The two front legs of a drone's landing gear splay out at 20°. A level tube across the aircraft ties them together, and this part joins each end of that tube to a leg. 1,000 a year.

The tube is carbon, 16 mm outside and 13 mm bore. On the leg is a clamp with a flat ear; an M5 bolt passes through the ear fore and aft. Take that bolt's axis as datum. Your part lies against the ear's front face, and the tube's axis runs 4 mm ahead of that face, level with the bolt. The ear reaches 12 mm inboard of the bolt. Outboard, the clamp's round body begins 10.6 mm from it, along a line rising 20°.

In a 3 g landing the tie pulls with about 280 N. Wet grass, mud and rain.

A bolted eye at one end and a glued plug at the other share one axis, so I turn the part from 6061 bar and mill only the eye. Anodising protects it in the mud.

The plug is 12.8 mm across and 20 mm long. It leaves 0.1 mm a side for glue in the 13 mm bore; 280 N over 800 mm² is only 0.35 MPa. A 17 mm shoulder stops the tube and covers its cut edge.

The eye is 8 mm thick and centred on the tube, so its back face lies flat on the ear. The flats run 14 mm inboard of the bolt, because the full round would otherwise strike the ear, which reaches 12. Outboard the metal stops 7 mm past the bolt's axis, with its edge chamfered, to stay clear of the clamp's round body. The cross hole is 5.5 mm.

The model, in build123d:

```python
"""Brace end. The origin lies where the tube's axis crosses the bolt's; z runs inboard along the tube, and y along the bolt."""

import math
from collections import namedtuple
from build123d import *

Drilling = namedtuple("Drilling", "at way d depth kind", defaults=["through"])  # kind: through, ream, tap (blind) or tap through
PITCH = {2.5: 0.45, 3: 0.5, 4: 0.7, 5: 0.8, 6: 1, 8: 1.25, 10: 1}  # coarse threads, but a fine one for M10
CLEAR = {3: 3.4, 4: 4.5, 5: 5.5}
FRONT = (0, -1, 0)
UP = (0, 0, 1)
SIDES = (1, -1)


def sin(degrees):
    return math.sin(math.radians(degrees))


def cos(degrees):
    return math.cos(math.radians(degrees))


RAIL_D = 16
EYE_T, EYE_FLAT, EYE_SHOULDER = 8, 14, 30
BRACE_END = [(0, -7), (7, -7), (8.5, -5.5), (8.5, EYE_SHOULDER), (6.4, EYE_SHOULDER), (6.4, 49.5), (5.9, 50), (0, 50)]
BRACE_END_HOLES = [Drilling((0, EYE_T / 2, 0), FRONT, CLEAR[5], EYE_T)]
CUT = Mode.SUBTRACT


def outline(points, plane=Plane.XY):
    """A sketch through (x, y), or (x, y, corner radius)."""
    if sum(a[0] * b[1] - b[0] * a[1] for a, b in zip(points, [*points[1:], points[0]])) < 0:
        points = points[::-1]
    with BuildSketch(plane) as sketch:
        Polygon(*[p[:2] for p in points], align=None)
        for x, y, radius in [p for p in points if len(p) > 2]:
            fillet(sketch.vertices().sort_by_distance((x, y, 0))[0], radius)
    return sketch.sketch


def shifted(points, by, closed=True):
    """The same line of straights, moved to its left."""
    ends = [Vector(*p[:2]) for p in points]
    ways = [(b - a).normalized() for a, b in zip(ends, ends[1:] + ends[:closed])]
    pairs = zip([ways[-1 if closed else 0], *ways], [*ways, ways[-1]])
    return [tuple(p + Vector(-u.Y - v.Y, u.X + v.X) * (by / (1 + u.dot(v))))[:2] for p, (u, v) in zip(ends, pairs)]


def turned(profile, at=(0, 0, 0), way=UP, mode=Mode.ADD):
    """Revolves (radius, height) about an axis."""
    axis = Plane(at, z_dir=way)
    revolve(outline(profile, Plane(at, x_dir=axis.x_dir, z_dir=-axis.y_dir)), Axis(at, way), mode=mode)


def rod(d, length, at=(0, 0, 0), way=UP, mode=Mode.ADD, draft=0):
    """A round boss or hole that starts at a point, and narrows by its draft."""
    tip = d / 2 - length * sin(draft) / cos(draft)
    add(Solid.make_cone(d / 2, tip, length, Plane(at, z_dir=way)) if draft else Solid.make_cylinder(d / 2, length, Plane(at, z_dir=way)), mode=mode)


def oblong(x0, x1, y0, y1, radius=0):
    return [(x, y, radius)[:3 if radius else 2] for x, y in ((x0, y0), (x1, y0), (x1, y1), (x0, y1))]


def prism(points, start, end, plane=Plane.XY, mode=Mode.ADD, draft=0):
    """Extrudes an outline from one level of its plane to another; with draft it narrows on the way."""
    if draft:
        less = abs(end - start) * sin(draft) / cos(draft)
        far = [(*q, *[r - less for r in p[2:]]) for p, q in zip(points, shifted(points, less))]
        loft([outline(points, plane.offset(start)), outline(far, plane.offset(end))], ruled=True, mode=mode)
    else:
        extrude(outline(points, plane.offset(start)), end - start, dir=plane.z_dir, mode=mode)


def drill(holes):
    for hole in holes:
        rod(hole.d, hole.depth, hole.at, hole.way, CUT)
        if hole.kind == "tap":
            rod(hole.d - PITCH[hole.d], hole.depth + 3 * PITCH[hole.d], hole.at, hole.way, CUT)


with BuildPart() as end:
    turned(BRACE_END)
    for side in SIDES:
        prism(oblong(-RAIL_D, RAIL_D, side * EYE_T / 2, side * RAIL_D), -RAIL_D, EYE_FLAT, mode=CUT)
    drill(BRACE_END_HOLES)

result = end.part
```
